Each bushing of an outdoor switch is held to the tank by its resin flange, 150 mm wide, 138 mm high and 16 mm thick, and we need the inner of two plates that spread the nuts' force over it and cover its left and right edges from the weather. With the bushing's axis and the tank's wall as datums, the plate bears on a 1 mm pad whose outer face is 22 mm from the wall; the flange rests on a steel seat 152 mm wide, four M10 studs stand on 124 x 114 mm, and the outer plate, a channel with its top and bottom folds 144 mm apart inside and bent to 3 mm radius, lies on top. Four nuts press with 7 kN each; the plate must pass over rubber sheds 105 mm across to a neck of 94 mm, and 4,800 are used a year.

The outer channel already closes top and bottom, so this one lies crosswise in it and is folded at both sides. It is 3 mm 304 sheet, laser-cut and bent, which needs no tool of its own and does not rust.

The web is 137 mm high. Between the outer plate's folds, 144 mm apart, that leaves 3.5 mm at each end, so it lies flat and clears their 3 mm bend radius. Across the folds it measures 162 mm, which leaves 2 mm beside the 152 mm seat.

The folds stop 3 mm short of the tank's wall. If they touched it, they would take part of the nuts' 4 x 7 = 28 kN, which is meant for the flange.

The bore is 100 mm: the soft 105 mm sheds bend through it, and 3 mm remain round the neck. Four 11 mm holes take the studs.

The part in OpenSCAD (millimetres):

```openscad
// Backing plate. It lies crosswise in the outer plate, and closes the sides.
// The origin is on the bushing's axis, at the web's outer face, 25 mm from the tank's wall; z points away from the tank, and y up.

$fn = 192;

TANK_W = 370;
SIDE_X = TANK_W / 2;
SEAT_T = 5;
STUD_PITCH = [124, 114];
FLANGE_T = 16;
CUSHION_T = 1;
CLAMP_W = 162;
CLAMP_H = 150;
CLAMP_T = 3;
CLAMP_BORE = 100;
CLAMP_GAP = 3;
FLANGE_X = SIDE_X + SEAT_T;
NECK_X = FLANGE_X + FLANGE_T;
CLAMP_X = NECK_X + CUSHION_T + 2 * CLAMP_T;

width = CLAMP_W;
length = CLAMP_H - 4 * CLAMP_T - 1;
face_x = CLAMP_X - CLAMP_T;
eps = 0.01;

// A rectangle between two heights, with its upper corners rounded.
module rounded_top(width, bottom, top, radius) {
    hull() {
        translate([-width / 2, bottom])
            square([width, top - radius - bottom]);
        for (side = [-1, 1])
            translate([side * (width / 2 - radius), top - radius])
                circle(radius);
    }
}

// The section of the sheet, bent to an inner radius of its thickness.
module section() {
    bottom = SIDE_X + CLAMP_GAP - face_x;
    difference() {
        rounded_top(width, bottom, 0, 2 * CLAMP_T);
        rounded_top(width - 2 * CLAMP_T, bottom - eps, -CLAMP_T, CLAMP_T);
    }
}

module hole(radius) {
    translate([0, 0, -CLAMP_T - 1])
        cylinder(r = radius, h = CLAMP_T + 2);
}

module channel() {
    difference() {
        rotate([90, 0, 0])
            linear_extrude(length, center = true)
                section();
        hole(CLAMP_BORE / 2);
        for (x = [-1, 1], y = [-1, 1])
            translate([x * STUD_PITCH[0] / 2, y * STUD_PITCH[1] / 2, 0])
                hole(11 / 2);
    }
}

channel();
```
